A NEMA 17 stepper drives the tilt axis of a camera head by belt. Design what holds it to the arm and lets the belt be tightened.

The motor is 42.3 mm square, with a 22 mm pilot and four M3 threads on 31 mm, 4.5 mm deep. The belt is taut with the motor's axis 92.9 mm below the tilt axis, and needs 1.5 mm of travel either way, with up to 34 N of pull.

The arm offers four posts, 5.5 mm hexagons standing 5 mm off its face, with M3 screws through them. They lie 25 mm either side of the middle, 79.5 and 98.5 mm below the tilt axis. The motor's body passes inward between the posts. The arm's flanges stand 59.5 mm apart inside. They carry nuts, 6.3 mm in diameter, that stand 1.5 mm inward, 71, 89 and 108 mm below the tilt axis. With the belt taut and the head closed, the motor has 0.8 mm under it to the arm cover's floor and 1.4 mm to the bridge's floor, and 1.2 mm over it to the bridge's top. Annual need: 300.

A flat plate is enough, since 34 N of belt pull and a small motor load it lightly. I cut it from 1.5 mm DC01 by laser, with no bends, then tumble and zinc it.

The middle is a 41.3 mm square with a 22.2 mm pilot hole and the four motor holes. Two bars, 10 mm high, cross it at the posts' heights and form four ears. They span 56.4 mm, which leaves 1.55 mm to each flange of the arm, but only 0.05 mm to the faces of its nuts. The ears lie between those nuts in height, and where the travel brings them alongside, their rounded corners leave 0.3 mm.

The adjustment is in the ears, not at the motor: slots 3.4 mm wide with 3 mm of travel, upright like the belt. The motor then stays centred on its pilot, and the nuts are reached from outside while the belt is set.

The slots give the 1.5 mm either way, but the closed head does not without help from its neighbours: on its way down the motor meets the arm cover's floor 0.7 mm too soon and the bridge's floor 0.1 mm too soon, and on its way up the bridge's top 0.3 mm too soon. I keep the slots at their full length and ask the neighbours' designers for the room:

- Arm cover: a pocket in its floor, 1 mm deep and 44 mm wide, from its open edge to just past the plate. It leaves 0.3 mm under the motor at the end of its travel.
- Bridge's floor: an opening 44 mm wide, from its end at the arm to 1 mm past the motor's back. Merely setting the floor 0.1 mm lower would leave nothing for paint and bending.
- Bridge's top: 0.5 mm higher, which leaves 0.2 mm over the motor.

Until cover and bridge have these, the closed head allows only 0.8 mm down and 1.2 mm up.

The thickness also suits the screws: an M3 x 5 still holds 3.5 mm in the motor and does not touch bottom.

CAD program (CadQuery, mm):

```python
"""Motor plate, about the motor's axis: y points up, and z outward from the face that lies on the posts.
TILT_Z and PLATE_SCREW_Z are heights above the table that the camera head stands on."""

import math
import cadquery as cq

TILT_Z = 241.5
SHEET = 1.5
M3_CLEAR = 3.4
PITCH = 3
MOTOR_TEETH = 16
TILT_TEETH = 52
TILT_BELT_TEETH = 97
MOTOR_SIDE = 42.3
MOTOR_PITCH = 31
MOTOR_PILOT = 22
TENSION = 3  # travel of the slots that tighten a belt, to 14 N in each run
PILOT_PLAY = 0.2
PLATE_SCREW_Y, PLATE_SCREW_Z, PLATE_EAR, PLATE_Y = 25, (143, 162), 10, 28.2
SIDES = (-1, 1)


def pitch_radius(teeth):
    return teeth * PITCH / (2 * math.pi)


def belt_centres(belt_teeth, wheel_teeth):
    """The distance between wheel and motor at which the belt is taut."""
    big, small, centres = pitch_radius(wheel_teeth), pitch_radius(MOTOR_TEETH), belt_teeth * PITCH / 2
    for _ in range(30):
        lean = math.asin((big - small) / centres)
        centres = (belt_teeth * PITCH - big * (math.pi + 2 * lean) - small * (math.pi - 2 * lean)) / (2 * math.cos(lean))
    return centres


TILT_MOTOR_Z = TILT_Z - belt_centres(TILT_BELT_TEETH, TILT_TEETH)
PLATE_SCREWS = [(s * PLATE_SCREW_Y, z) for s in SIDES for z in PLATE_SCREW_Z]

ears = (
    cq.Workplane("XY")
    .pushPoints([(0, z - TILT_MOTOR_Z) for z in PLATE_SCREW_Z])
    .rect(2 * PLATE_Y, PLATE_EAR)
    .extrude(SHEET)
    .edges("|Z")
    .fillet(2)
)

plate = (
    cq.Workplane("XY")
    .rect(MOTOR_SIDE - 1, MOTOR_SIDE - 1)
    .extrude(SHEET)
    .edges("|Z")
    .fillet(3)
    .union(ears)
    .faces(">Z")
    .workplane(origin=(0, 0, 0))
    .hole(MOTOR_PILOT + PILOT_PLAY)
    .rarray(MOTOR_PITCH, MOTOR_PITCH, 2, 2)
    .hole(M3_CLEAR)
    .pushPoints([(u, z - TILT_MOTOR_Z) for u, z in PLATE_SCREWS])
    .slot2D(TENSION + M3_CLEAR, M3_CLEAR, 90)
    .cutThruAll()
)

result = plate
```
